A thumb-operated slider sets the thread drag of a bobbin holder. It runs along two spring wires and shortens their free length. Datum: centre of the grip's rear face, with distances measured down toward the spool.

- Wires: 1.2 mm, starting 2.8 mm either side of centre and splaying 1° outward. They bend away sharply at 31 mm, with an inside radius of 2 mm.
- Travel: at least 15 mm, from the grip's face to the bends, without jamming at either end.
- It stays where it is left and moves under less than 10 N. Each wire presses outward with up to 23 N.
- Thread arrives on the centre line at up to 40°, through a ceramic eyelet 2.2 mm across and 3 mm long with a 1.2 mm bore.
- The grip is 13 mm wide and 6 mm thick; the slider must not stand out beyond it.
- Wax, acetone, damp thumbs.
- 5,000 a year.

Friction has to hold the slider yet let a thumb move it. Acetal on steel, at about 0.2, gives 2 × 0.2 × 23 ≈ 9 N at worst, close to the limit. It also stands acetone, and at this volume it can be moulded.

Two guides, 1.4 mm wide and 3 mm long, sit near the lower end. Their outer walls pinch each wire by 0.15 mm with the slider against the grip, and by more further down, so the slider holds even without a spool. Wider holes above keep the wires clear. The guides' mouths flare with a 2 mm radius over 40°, to lie in the bends without wedging.

The 12.5 mm length leaves 18.2 mm of travel. The eyelet's seat is 0.08 mm tight, since acetal takes glue poorly, and the thread pulls the eyelet against the seat's floor.

Five grooves on each broad face give the thumb grip. They open toward the mould halves, which part at mid-thickness; side cores form the holes.

The model, in CadQuery:

```python
"""Slider. The face that meets the body on z = 0, the rest below."""

from math import cos, radians, sin
import cadquery as cq

WAY_D = 1.7
EYELET_D = 2.2
EYELET_L = 3
EYELET_PRESS = 0.08  # its seat is so much smaller; the thread draws it against the seat's floor
WIRE_D, BEND_R = 1.2, 2.6
SLIDER_W, SLIDER_L, SLIDER_T, SLIDER_R = 12.4, 12.5, 6, 0.4
SLIDER_DRAFT = 1
GRIPS, GRIP_PITCH, GRIP_R, GRIP_DEPTH, RIB_R = 5, 2.4, 0.5, 0.6, 0.6
GATE_D, GATE_H = 1.4, 0.1  # mark of the gate on the left side
GUIDE_D, GUIDE_L, GUIDE_SPAN = 1.4, 3, 6.9  # two straight wire guides, whose outer walls pinch the splayed wires
FLARE_R, FLARE_ANGLE = BEND_R - WIRE_D / 2, 40  # each guide's mouth has the curve of the knee, and stops on it
RELIEF_D, CORE_DRAFT = 1.6, 0.5  # clear hole above each guide
FLARE_L = FLARE_R * sin(radians(FLARE_ANGLE))
PINCH_L = SLIDER_L - FLARE_L  # from the slider's top to the lower end of the guides


def lower_holes():
    """In the slider, from below: the two wire guides with their flared mouths, and the seat of the eyelet."""
    mouth_r = GUIDE_D / 2 + FLARE_R * (1 - cos(radians(FLARE_ANGLE)))
    guide = (
        cq.Workplane("XZ")
        .moveTo(0, GUIDE_L - PINCH_L)
        .lineTo(GUIDE_D / 2, GUIDE_L - PINCH_L)
        .lineTo(GUIDE_D / 2, -PINCH_L)
        .tangentArcPoint((mouth_r, -SLIDER_L), relative=False)
        .lineTo(0, -SLIDER_L)
        .close()
        .revolve(360, (0, 0), (0, 1))
    )
    x = (GUIDE_SPAN - GUIDE_D) / 2
    seat = cq.Workplane("XY", origin=(0, 0, -SLIDER_L)).circle((EYELET_D - EYELET_PRESS) / 2).extrude(EYELET_L)
    return seat.union(guide.translate((-x, 0, 0))).union(guide.translate((x, 0, 0)))


def upper_holes():
    """In the slider, from above: the reliefs over the guides, and the thread way over the eyelet."""
    reliefs = (
        cq.Workplane("XY", origin=(0, 0, GUIDE_L - PINCH_L))
        .rarray(GUIDE_SPAN - GUIDE_D, 1, 2, 1)
        .circle(RELIEF_D / 2)
        .extrude(PINCH_L - GUIDE_L, taper=-CORE_DRAFT)
    )
    way = (
        cq.Workplane("XY", origin=(0, 0, EYELET_L - SLIDER_L))
        .circle(WAY_D / 2)
        .extrude(SLIDER_L - EYELET_L, taper=-CORE_DRAFT)
    )
    return reliefs.union(way)


slider = (
    cq.Workplane("XZ", origin=(0, 0, -SLIDER_L / 2))
    .placeSketch(cq.Sketch().rect(SLIDER_W, SLIDER_L).vertices().fillet(SLIDER_R))
    .extrude(SLIDER_T / 2, taper=SLIDER_DRAFT)
    .mirror("XZ", union=True)
)

# thumb grips on both faces
side = cq.Workplane("YZ", origin=(-SLIDER_W, 0, -SLIDER_L / 2))
grooves = (
    side.rarray(SLIDER_T + 2 * (GRIP_R - GRIP_DEPTH), GRIP_PITCH, 2, GRIPS)
    .circle(GRIP_R)
    .extrude(2 * SLIDER_W)
)
grips = (
    side.rect(SLIDER_T, SLIDER_L + 2)
    .extrude(2 * SLIDER_W)
    .cut(grooves)
    .edges("|X")
    .filter(lambda e: -SLIDER_L < e.Center().z < 0 and abs(e.Center().y) > SLIDER_T / 2 - 0.01)
    .fillet(RIB_R)
)
slider = slider.intersect(grips)

gate = (
    cq.Workplane("YZ", origin=(-SLIDER_W / 2 - GATE_H, 0, -SLIDER_L / 2))
    .circle(GATE_D / 2)
    .extrude(2 * GATE_H)
)
slider = slider.union(gate).cut(lower_holes()).cut(upper_holes())

result = slider
```
